- Bright trim round the front left corner of a robot's base. It also closes an open facet above that corner.
- Datum: base middle at floor level; left is −x, front is −y.
- Skirt faces: x −252 and y −272, with the corner cut 50 × 50 mm. Above z 200 the side and front covers lean in by 45 mm up to z 230, and leave the cut corner open.
- M4 threads: side at y −206, z 53 and 168; front at x −181, z 55 and 171, and at x −109, z 114.
- A rubber switch strip grips the front skirt's foot from x −200 to x 200. Its lip stands 10.5 mm out and reaches z 30. Above z 27.8 a step 2.2 mm deep, between lip and skirt, is left free for this plate.
- A green trim strip on the front has its edge through x −160, z 37, x −140, z 72 and x −90, z 74.
- Another bright plate, on the side, has its edge through y −138, z 178, y −138, z 115 and y −166, z 73.
- One green inlay, 36 × 6 × 2 mm, in its edge.
- 60 a year; knocks from trolleys.

One plate wraps all three faces, so no plate edge runs down the corner for a trolley to catch. I cut it from 2 mm brushed 5052-H32, bend it 45° twice and anodise it. A third bend, of about 47°, lays a cap over the open facet. The cap tapers from 68 to 12 mm as the leaning covers close in.

The bends have a 2 mm inside radius. The lower edge stays at z 28, 0.2 mm above the step in the rubber strip, whose lip covers the plate's last 2 mm, and the front edge follows the green one.

Slits 2 mm wide divide the plate into facets. They cross the creases level or nearly so, which keeps the bends clean. Where a long slit would run through both creases, a bridge of about 4 mm remains on the middle face, so the blank stays in one piece on the press brake.

Five M4 screws hold it, two on the side and three on the front. The middle face needs none.

The model, in build123d:

```python
"""Front left corner."""

import math
from bisect import bisect
from collections import namedtuple
from itertools import combinations, pairwise
from build123d import *

SKIN = 2  # painted covers and bright plates
SEAM = 2  # slits in the bright plates, one thickness wide
SLIVER_W, SLIVERS = 6, {"Short sliver": 36, "Long sliver": 66}
CLEAR = {3: 3.4, 4: 4.5, 5: 5.5, 6: 6.6, 8: 9}  # clearance holes, ISO 273
BASE_X, BASE_Y, BASE_CUT = 252, 272, 50  # half sizes, and the cut corners
SHOULDER_Z = 200
BASE_TOP = 230
SHOULDER_IN = 45


def sin(degrees):
    return math.sin(math.radians(degrees))


def cos(degrees):
    return math.cos(math.radians(degrees))


def tan(degrees):
    return math.tan(math.radians(degrees))


def upright(x, y, heading, u=0):
    """A wall seen from outside: v is the height, and u runs along the heading and has the given value at (x, y)."""
    return Plane((x - u * cos(heading), y - u * sin(heading), 0), (cos(heading), sin(heading), 0), (sin(heading), -cos(heading), 0))


def turned(plane, start, end, angle):
    """The plane that is bent inward by the angle about an edge of a wall. The wall lies left of the edge, the new one at v < 0."""
    a, b = plane.from_local_coords(start), plane.from_local_coords(end)
    return Plane((a + b) / 2, b - a, plane.z_dir.rotate(Axis((0, 0, 0), b - a), angle))


def on(plane, *points):
    return [plane.location * Pos(*point) for point in points]


def round_corners(x, y, heading, *widths):
    """Walls that follow each other round 45 degree corners, and their creases, in one developed u that is 0 at (x, y)."""
    walls, creases = [upright(x, y, heading), upright(x, y, heading + 45)], [0]
    for k, width in enumerate(widths, 1):
        x, y = x + width * cos(heading + 45 * k), y + width * sin(heading + 45 * k)
        creases.append(creases[-1] + width)
        walls.append(upright(x, y, heading + 45 * (k + 1), creases[-1]))
    return walls, creases


Plate = namedtuple("Plate", "walls creases outline screws seams slivers", defaults=((), ()))
MITRE = SKIN * tan(22.5)  # by which a plate's crease lies beyond the cover's
BASE_CHAMFER = BASE_CUT * math.sqrt(2) + 2 * MITRE
CAP_SLOPE = math.degrees(math.atan2(SHOULDER_IN / math.sqrt(2), BASE_TOP - SHOULDER_Z))
CAP_Z = SHOULDER_Z + SKIN * tan(CAP_SLOPE / 2)
CAP_FOOT = [(BASE_CHAMFER - 2, 193), (BASE_CHAMFER - 2, CAP_Z), (2, CAP_Z), (2, 193)]
CORNER_SCREW = BASE_Y - BASE_CUT + MITRE - 206  # from the crease, on the base's side
BASE_FRONT_PLATE = Plate(
    *round_corners(-BASE_X - SKIN, BASE_CUT - BASE_Y - MITRE, -90, BASE_CHAMFER),
    [(-82, 178), (-82, 115), (-54, 74), (-18, 28), (109, 28), (133, 74), (178, 76), (191, 139), (190, 147), (97, 193), *CAP_FOOT, (-46, 193)],
    [(-CORNER_SCREW, 168), (-CORNER_SCREW, 53), (94, 171), (166, 114), (94, 55)],
    seams=[[(-49, 77), (-4, 101), (4, 101), (14, 108)], [(19, 112), (52, 114), (68, 130), (77, 130), (95, 143), (125, 170)], [(95, 142), (130, 80)],
           [(-26, 72), (-5, 80), (5, 80), (14, 86)], [(19, 90), (88, 92), (105, 101)], [(9, 73), (19, 79), (90, 82), (100, 88)],
           [(9, 61), (21, 68), (92, 71), (103, 66)]],
    slivers=[("Short sliver", (185, 110))])


def wall_at(plate, u):
    return plate.walls[bisect(plate.creases, u)]


def screws_of(*plates):
    return [on(wall_at(plate, u), (u, v))[0] for plate in plates for u, v in plate.screws]


def notch_at(plate, point):
    """Where a sliver lies in the developed plate: on the nearest edge, with its y into the plate."""
    edges = [Edge.make_line(a, b) for a, b in pairwise([*plate.outline, plate.outline[0]])]
    edge = min(edges, key=lambda e: e.distance_to(point))
    way = edge % 0
    return Location(edge.closest_points(Vector(point))[0], (0, 0, math.degrees(math.atan2(way.Y, way.X))))


def polygon(points):
    with BuildSketch() as sketch:
        Polygon(*[(p.X, p.Y) if isinstance(p, Vector) else p for p in points], align=None)
    return sketch.sketch


def oblong(u0, u1, v0, v1):
    return polygon([(u0, v0), (u1, v0), (u1, v1), (u0, v1)])


def symmetric(half):
    """An outline from its right half."""
    return polygon([*half, *[(-u, v) for u, v in reversed(half)]])


def slits(lines, width):
    with BuildSketch() as sketch:
        for line in lines:
            for a, b in pairwise(line):
                SlotCenterPoint(((a[0] + b[0]) / 2, (a[1] + b[1]) / 2), b, width)
    return sketch.sketch


def drill(diameter, places, depth=7):
    with Locations(*places):
        Cylinder(diameter / 2, 2 * depth, mode=Mode.SUBTRACT)


Wall = namedtuple("Wall", "plane sketch parent", defaults=(None,))


def flange(parent, start, end, angle, depth, taper=0):
    """An edge flange: the parent lies left of the edge, and a negative angle bends outward."""
    half = math.dist(start, end) / 2
    return Wall(turned(parent, start, end, angle), symmetric([(half - taper, -depth), (half, 0)]), parent)


class Bend:
    """The bend between two walls, with an inside radius of one thickness."""

    def __init__(self, walls, child, thickness):
        self.walls = [next(k for k, w in enumerate(walls) if w.plane is walls[child].parent), child]
        first, second = (walls[k].plane for k in self.walls)
        self.angle = first.z_dir.get_angle(second.z_dir)
        self.way = first.z_dir.cross(second.z_dir).normalized()
        self.frame = {k: Plane(first.intersect(second).position, self.way, walls[k].plane.z_dir) for k in self.walls}
        drawn = {k: self.frame[k].to_local_coords(walls[k].plane * walls[k].sketch) for k in self.walls}
        self.side = {k: math.copysign(1, sum(v.Y for v in drawn[child].vertices())) * (1 if k == child else -1) for k in self.walls}
        self.edge = {k: sorted(v.X for v in drawn[k].vertices() if abs(v.Y) < 0.01) for k in self.walls}
        self.span = [max(e[0] for e in self.edge.values()), min(e[-1] for e in self.edge.values())]
        self.ends, self.thickness = list(self.span), thickness
        self.radius = -2 * thickness if self.side[child] * self.frame[child].y_dir.dot(first.z_dir) < 0 else thickness
        self.setback = abs(self.radius) * tan(self.angle / 2)

    def tangent(self, wall):
        return Axis(self.frame[wall].from_local_coords((0, self.side[wall] * self.setback)), self.way)

    def room(self, wall):
        """What the bend and its reliefs take out of a wall."""
        t, notch = self.thickness, self.setback + self.thickness / 2
        zones = [(self.span[0] - t, self.span[1] + t, self.setback)]
        for end, edge, way in zip(self.ends, (self.edge[wall][0], self.edge[wall][-1]), (-1, 1)):
            if way * (edge - end) > 0.01:
                zones.append((end, (edge if abs(edge - end) < 4 * t else end) + way * t, notch))
        return [Solid.extrude((self.frame[wall].offset(1) * oblong(a, b, 0, deep * self.side[wall])).face(), -(t + 2) * self.frame[wall].z_dir) for a, b, deep in zones]

    def sectors(self, flats):
        """The bend itself, wherever both walls reach it."""
        reach = []
        for k in self.walls:
            rims = [[self.frame[k].to_local_coords(Vector(v)) for v in f.vertices()] for f in flats[k].faces()]
            reach.append([(min(p.X for p in rim), max(p.X for p in rim)) for rim in rims if all(abs(p.Y - self.side[k] * self.setback) < 1e-4 for p in rim)])
        frame, v = self.frame[self.walls[0]], self.side[self.walls[0]] * self.setback
        runs = [(max(a[0], b[0], self.ends[0]), min(a[1], b[1], self.ends[1])) for a in reach[0] for b in reach[1]]
        axis = Axis(frame.from_local_coords((0, v, self.radius)), self.way)
        sections = [Face(Wire.make_polygon([frame.from_local_coords(p) for p in ((a, v, 0), (b, v, 0), (b, v, -self.thickness), (a, v, -self.thickness))])) for a, b in runs if b - a > 0.5]
        return [revolve(section, axis, self.angle, mode=Mode.PRIVATE) for section in sections]


def fold(thickness, *walls):
    """Adds a bent sheet: its walls, the bends between them, and reliefs where a bend ends in the sheet or meets another."""
    bends = [Bend(walls, k, thickness) for k in range(1, len(walls))]
    for pair in combinations(bends, 2):
        for k in set(pair[0].walls) & set(pair[1].walls):
            corner = pair[0].tangent(k).intersect(pair[1].tangent(k))
            if isinstance(corner, Vector):
                at = [bend.frame[k].to_local_coords(corner).X for bend in pair]
                if all(min(abs(s - end) for end in bend.span) < 5 * thickness for bend, s in zip(pair, at)):
                    for bend, s in zip(pair, at):
                        low = s < sum(bend.span) / 2
                        bend.ends = [max(bend.ends[0], s + thickness / 2), bend.ends[1]] if low else [bend.ends[0], min(bend.ends[1], s - thickness / 2)]
    flats = []
    for k, wall in enumerate(walls):
        flat = extrude(wall.plane * wall.sketch, thickness, dir=-wall.plane.z_dir, mode=Mode.PRIVATE)
        flats.append(flat - [zone for bend in bends if k in bend.walls for zone in bend.room(k)] if bends else flat)
    add([*flats, *[sector for bend in bends for sector in bend.sectors(flats)]])


def sliver_outline(length, more=0):
    return symmetric([(length / 2 + 3 * more, -2 * more), (length / 2 - SLIVER_W + more / 2, SLIVER_W + more / 2)])


def bright_plate(plate, *extra_walls):
    with BuildSketch() as blank:
        add(polygon(plate.outline))
        if plate.seams:
            add(slits(plate.seams, SEAM), mode=Mode.SUBTRACT)
        for name, point in plate.slivers:
            add(notch_at(plate, point) * sliver_outline(SLIVERS[name], 0.5), mode=Mode.SUBTRACT)
    bounds = [-500, *plate.creases, 500]
    parents = [None, *plate.walls]
    with BuildPart() as part:
        fold(SKIN, *[Wall(wall, blank.sketch & oblong(a, b, -100, 1000), parent) for wall, parent, (a, b) in zip(plate.walls, parents, pairwise(bounds))], *extra_walls)
        drill(CLEAR[4], screws_of(plate), SKIN + 1)
    return part.part


def corner_cap(plate):
    """The facet that closes the shoulder over a cut corner of the base."""
    run = math.hypot(SHOULDER_IN / math.sqrt(2), BASE_TOP - SHOULDER_Z)
    return flange(plate.walls[1], *CAP_FOOT[1:3], CAP_SLOPE, run + 1, BASE_CHAMFER / 2 - 8)


result = bright_plate(BASE_FRONT_PLATE, corner_cap(BASE_FRONT_PLATE))
```
